The handlebar of a pallet truck's steering handle passes through a central head, whose two end caps hold it in holes of 18.2, where it is welded in, and have their outer faces 59 from the middle. Outside each cap sits a thumb throttle, 15 wide and made for an 18 mm bar, then, after a gap of 1, a push-on grip for the same diameter that must give a hand about 105. One hand may pull with 400 N, at worst at the very end. The truck works indoors; 300 bars are needed each year.

Throttles and grips fix the outside at 18, so only length and wall are open. Adding up one side gives 59 + 15 + 1 + 105 = 180, hence 360 over all. One straight bar through both caps avoids a joint at the head.

A tube of S235 with a 2 mm wall is enough. The worst section is at the cap's outer face, 121 from the end: 400 N x 121 mm over 363 mm³ is 133 MPa, against a yield of 235. With the hand in the middle of the grip it is about 75. A solid bar would weigh two and a half times as much for strength that isn't needed.

The tube is sawn to length and has no holes, since the caps are welded to it, the throttles clamp and the grips push on.

The model, in CadQuery:

```python
"""Tiller bar."""

import cadquery as cq

ARM_T = 2
BAR_D = 18
BAR_HALF = 180

bore = BAR_D - 2 * ARM_T
outside = BAR_D

result = (
    cq.Workplane("XY")
    .circle(outside / 2)
    .circle(bore / 2)
    .extrude(BAR_HALF, both=True)
)
```
